Under the belly of a floor-running cat toy, a finger must reach a tactile switch inside. Heights are from the seat inside the shell, up being into the toy. The seat surrounds a 5.4 mm hole, and the shell's outer skin lies 2.2 mm below its middle, rising at 9° toward the tail. The switch's 2.5 mm stem ends 1.5 mm above the seat, moves 0.25 mm and needs 1.6 N. It must never be held down by tolerances. The floor is 3.9 mm below the seat, and mat edges slide past in every direction. The part goes in from inside before the toy is closed and must not fall out. A heel may press it with 30 N. 100,000 a year.

Nothing here needs a spring or a clip, since the switch pushes the button back and also keeps it from leaving its hole. It is a single round shape in ABS, injection moulded and parted under its flange.

The flange is 6.6 mm across and 1 mm thick, so it overlaps the 5.4 mm hole by 0.6 mm all round. Its top stays 0.5 mm short of the stem, and that free travel absorbs the tolerances. The shank is 5 mm, with 0.2 mm of play on each side.

The outer end is a dome of 6.5 mm radius. Its edge lies level with the skin at the sides. Because the skin rises, the edge sits 0.4 mm inside it at the front, where a mat edge finds no step. At the rear it stands 0.4 mm out, and a 0.3 mm round helps it over mats in reverse. Its middle stands 0.5 mm proud for the finger and still clears the floor by 1.2 mm.

At 30 N, even if a bevel leaves the stem only 2.2 mm of contact, the pressure is 8 MPa, which is harmless to ABS.

The part in CadQuery (millimetres):

```python
"""Button."""

import math
import cadquery as cq

BUTTON_D, BUTTON_H = 5, 2.7
BUTTON_DOME_R = 6.5
FLANGE_D, FLANGE_T = 6.6, 1

dome_z = BUTTON_DOME_R - BUTTON_H
dome_angle = math.asin((BUTTON_D - 0.06) / 2 / BUTTON_DOME_R)


def dome(angle):
    """Point on the dome at an angle from its apex."""
    return (BUTTON_DOME_R * math.sin(angle), dome_z - BUTTON_DOME_R * math.cos(angle))


button = (
    cq.Workplane("XZ")
    .moveTo(0, -BUTTON_H)
    .threePointArc(dome(dome_angle / 2), dome(dome_angle))
    .lineTo(BUTTON_D / 2, 0)
    .lineTo(FLANGE_D / 2, 0)
    .lineTo(FLANGE_D / 2, FLANGE_T)
    .lineTo(0, FLANGE_T)
    .close()
    .revolve(360, (0, 0, 0), (0, 1, 0))
    # rim of the dome
    .edges("%CIRCLE")
    .edges(cq.selectors.RadiusNthSelector(0))
    .fillet(0.3)
)

result = button
```
